- A drawer 930 mm wide and only 350 mm long twists when one of its two knobs is pulled. This part, fixed under the drawer, has to keep it square by running on a fixed guide strip.
- Heights are from the cabinet's floor. The guide is 20 mm wide, 8 mm high and 340 mm long, and starts 20 mm behind the case's front.
- The underside of the drawer's bottom is at 20 mm.
- The drawer's front and back boards hang below that bottom, down to 10 mm. Their inner faces are 326 mm apart, the first 25 mm behind the case's front when the drawer is shut.
- Travel: 245 mm. Ball slides carry the weight.
- Pull: 40 N on one knob, 330 mm off centre.
- Wanted: 20 a year.

The twist is 40 N × 0.33 m = 13 N m. A channel of 326 mm, the whole length between the drawer's boards, turns this into 40 N at each end when the drawer is shut.

It is a maple block of 40 × 18 mm, which leaves 2 mm over the cabinet's floor. A groove 21 mm wide and 8 mm deep gives 0.5 mm of play a side. The groove's roof stays 2 mm above the guide, so the slides alone carry the weight, and 6 mm of height still engages. The side walls are 9.5 mm thick.

The groove runs right through, so the router cuts it in straight passes. Maple wears slowly, and varnish seals it.

The play lets one end of the drawer lead by 2.9 mm when shut. At full travel only 86 mm overlaps and the figure is 11 mm, so there the slides must keep it square.

The model, in FreeCAD:

```python
"""Guide channel. Origin in the middle of its underside: 2 mm over the cabinet's floor and, with the drawer shut, 188 mm behind the case's front."""

import FreeCAD as App
import Part
from FreeCAD import Vector

GAP = 2  # between the channel and the cabinet's floor
BOX_T, BOX_L, BOX_Z = 12, 350, 10  # boards of a box, its length, its height over the opening's floor
BOX_INSIDE = BOX_L - 2 * BOX_T
FLOOR_Z = 10
GUIDE_W = 20
GUIDE_H = 8
GUIDE_PLAY = 0.5
CHANNEL_W, CHANNEL_H = 40, BOX_Z + FLOOR_Z - GAP


def box_on_base(width, length, height):
    return Part.makeBox(width, length, height, Vector(-width / 2, -length / 2, 0))


channel = box_on_base(CHANNEL_W, BOX_INSIDE, CHANNEL_H)
guide = box_on_base(GUIDE_W + 2 * GUIDE_PLAY, BOX_INSIDE, GUIDE_H)

result = channel.cut(guide)
Part.show(result)
```
